A laminated transformer core must be earthed at exactly one point, by a conductor from between the sheets of its upper yoke to an M6 earth stud on the front core clamp. One 0.5 mm sheet of the yoke, whose front lies 4.5 mm behind the yoke's front face, has a notch 13 mm wide and 14 mm deep, open at the top. The stud stands upright in line with the notch, 22 mm in front of the yoke's front face, and the washer on it offers a seat 6.6 mm above the yoke's top. The clamp's flange lies below that seat and ends 9 mm beyond the stud. The earth wire that shares the stud is 6 mm², and 1,200 transformers are built a year.

The notch is one sheet thick, so the conductor must be exactly 0.5 mm: thicker, it would force the yoke's sheets apart; thinner, it would lie loose between them. At 12 mm wide it has 0.5 mm of play on each side in the notch, and its 12 × 0.5 = 6 mm² matches the earth wire on the same stud.

Copper sheet of that gauge is laser cut, bent once and tinned. One leg goes 14 mm down between the sheets, to the bottom of the notch. The other runs forward at the height of the washer's seat, so the nut presses it flat and doesn't bend it. A 6.4 mm hole passes the M6 stud, and the strip ends 9 mm beyond the stud's axis, level with the edge of the clamp's flange.

The part in FreeCAD (millimetres):

```python
"""Core strip. It earths the core at one point: from between the upper yoke's sheets to the stud of the front clamp. The yoke's middle is y = z = 0."""

import math

import FreeCAD as App
import Part
from FreeCAD import Vector

LUG_HOLE = 6.4
LIMB = 32
STACK = 54
PACKET = 4.5  # the nine yoke sheets of 0.5 in front of the strip
LEAD_W = 12
LEAD_END = 9
CLAMP_TOP = 20
ROD_Y = 49
CORE_STRIP_T = 0.5
CORE_STRIP_IN = 14
WASHER = {4: (4.3, 9, 0.8), 5: (5.3, 10, 1), 6: (6.4, 12, 1.6), 8: (8.4, 16, 1.6)}
STUD_COLLAR = 1  # the foot of a weld stud


def folded(x, path, t):
    """The section at x of a sheet t thick whose middle follows path, up and then towards -y, with a square bend of inside radius t."""
    (y, foot), (_, z), (end, _) = path
    yc, zc = y - 1.5 * t, z - 1.5 * t  # the middle of the bend
    c = math.sqrt(0.5)

    def bend(r):
        return Part.Arc(
            Vector(x, yc + r, zc),
            Vector(x, yc + r * c, zc + r * c),
            Vector(x, yc, zc + r),
        ).toShape()

    outside = [Vector(x, y + t / 2, foot), Vector(x, yc + 2 * t, zc), Vector(x, yc, zc + 2 * t), Vector(x, end, z + t / 2)]
    inside = [Vector(x, y - t / 2, foot), Vector(x, yc + t, zc), Vector(x, yc, zc + t), Vector(x, end, z - t / 2)]
    return Part.Face(Part.Wire([
        Part.makeLine(outside[0], outside[1]),
        bend(2 * t),
        Part.makeLine(outside[2], outside[3]),
        Part.makeLine(outside[3], inside[3]),
        Part.makeLine(inside[3], inside[2]),
        bend(t),
        Part.makeLine(inside[1], inside[0]),
        Part.makeLine(inside[0], outside[0]),
    ]))


CORE_STRIP_Y = PACKET + (CORE_STRIP_T - STACK) / 2
CORE_STRIP_Z = CLAMP_TOP + STUD_COLLAR + WASHER[6][2] + CORE_STRIP_T / 2
CORE_STRIP_PATH = [(CORE_STRIP_Y, LIMB / 2 - CORE_STRIP_IN), (CORE_STRIP_Y, CORE_STRIP_Z), (-ROD_Y - LEAD_END, CORE_STRIP_Z)]

strip = folded(-LEAD_W / 2, CORE_STRIP_PATH, CORE_STRIP_T).extrude(Vector(LEAD_W, 0, 0))
hole = Part.makeCylinder(LUG_HOLE / 2, 2 * CORE_STRIP_T, Vector(0, -ROD_Y, CORE_STRIP_Z - CORE_STRIP_T))

result = strip.cut(hole)
Part.show(result)
```
